- An armour plate on the outside of a toy robot's thigh. It hides the end of the hip shaft and keeps fingers off the clip that holds the leg on.
- Datum: the hip axis; y up the thigh, z outward.
- Seat: a flat at z = 15.7 − 0.0875 y, with corners at x = ±7.6, y = 5.8; ±11.5, 1.2; ±10.6, −15.5; ±3, −23.
- Shaft: 4 mm across, ends at z = 18.2. Its clip is 7 mm across and reaches z = 17.2. Both turn against the thigh by ±10°. The thigh can also slide 0.6 mm inward along the shaft before it meets the hip.
- Two 3 mm holes through the seat, parallel to z, at (±4.5, −11); they open into the hollow thigh at z = 13.7.
- Fitted last on the leg, over the clip; never removed. Must stand a 90 N pull.
- 200,000 a year; the same part serves both legs.

Shaft and clip move under the plate, so it must be a hollow cap that touches neither. Its roof's inner face lies 3.5 mm above the seat, which leaves at least 0.8 mm over the shaft's end, and still 0.2 mm when the thigh slides in by its 0.6 mm. The whole cap stands 5.1 mm high. A cap 0.3 mm lower would be too low: with the thigh sliding in, its roof would strike the shaft's end just under 0.1 mm too soon.

The sides rise almost straight for 2 mm, then slope inward to the top, where a shallow panel is sunk 0.5 mm. The rim is a little over 1 mm thick.

It is injection moulded in grey ABS, which takes solvent cement well. Two pegs of 2.84 mm enter the holes, with tapered tips to find them. About 2.3 mm of each is full diameter, so the two give 40 mm² of cemented face: 90 N is some 2.2 MPa there, before the rim helps.

The outline is symmetric about the thigh's middle, so one mould serves both legs. It parts along the leaning rim.

The part in CadQuery (millimetres):

```python
"""Thigh plate."""

import math
import cadquery as cq

SPLAY = 0.0875  # the legs' seams lean out by 5 degrees
THIGH_SEAT = 15.7
THIGH_PLATE_H = 5.1  # the roof clears the shaft's end even with the thigh pushed in
THIGH_PLATE, THIGH_PEGS = [(7.6, 5.8), (11.5, 1.2), (10.6, -15.5), (3, -23)], [(-4.5, -11), (4.5, -11)]


def both(side):
    """An outline that is symmetric about x = 0, from its right side."""
    return [*side, *((-x, y) for x, y in reversed(side) if x)]


def normals(points):
    """The inward normal of each side of a closed outline."""
    sides = list(zip(points, [*points[1:], points[0]]))
    way = math.copysign(1, sum(a[0] * b[1] - b[0] * a[1] for a, b in sides))
    return [(way * (a[1] - b[1]) / math.dist(a, b), way * (b[0] - a[0]) / math.dist(a, b)) for a, b in sides]


def inset(points, gap):
    """A closed outline with its sides moved inward by a gap."""
    ways, out = normals(points), []
    for i, (u, v) in enumerate(points):
        mean = (cq.Vector(*ways[i]) + cq.Vector(*ways[i - 1])) * 0.5
        move = mean * (gap / mean.dot(mean))
        out.append((u + move.x, v + move.y))
    return out


def on_thigh(*rows):
    """The thigh plate, or a room that follows it, from rows of (height above its leaning seat, gap inside its outline)."""
    wires = [
        cq.Wire.makePolygon(
            [cq.Vector(x, y, THIGH_SEAT + h - SPLAY * y) for x, y in inset(both(THIGH_PLATE), gap)], close=True
        )
        for h, gap in rows
    ]
    return cq.Workplane(obj=cq.Solid.makeLoft(wires, True))


top = THIGH_PLATE_H
peg = (
    cq.Workplane("XZ")
    .polyline([(0, 2), (1.42, 2), (1.42, -1.3), (1.1, -2), (0, -2)])
    .close()
    .revolve(360, (0, 0), (0, 1))
)

skin = on_thigh((0, 0), (2, 0.1), (top, 3.2)).cut(on_thigh((top - 0.5, 5.2), (top + 0.1, 4.6)))
for x, y in THIGH_PEGS:
    skin = skin.union(peg.translate((x, y, THIGH_SEAT)))

# room for the clip and the shaft's end
posts = (
    cq.Workplane("XY", origin=(0, 0, THIGH_SEAT - 4))
    .pushPoints(THIGH_PEGS)
    .cylinder(12, 2.84 / 2, centered=(True, True, False))
)
hollow = on_thigh((-4, 1.1), (1.6, 1.3), (top - 1.6, 3.1)).cut(posts)

result = skin.cut(hollow)
```
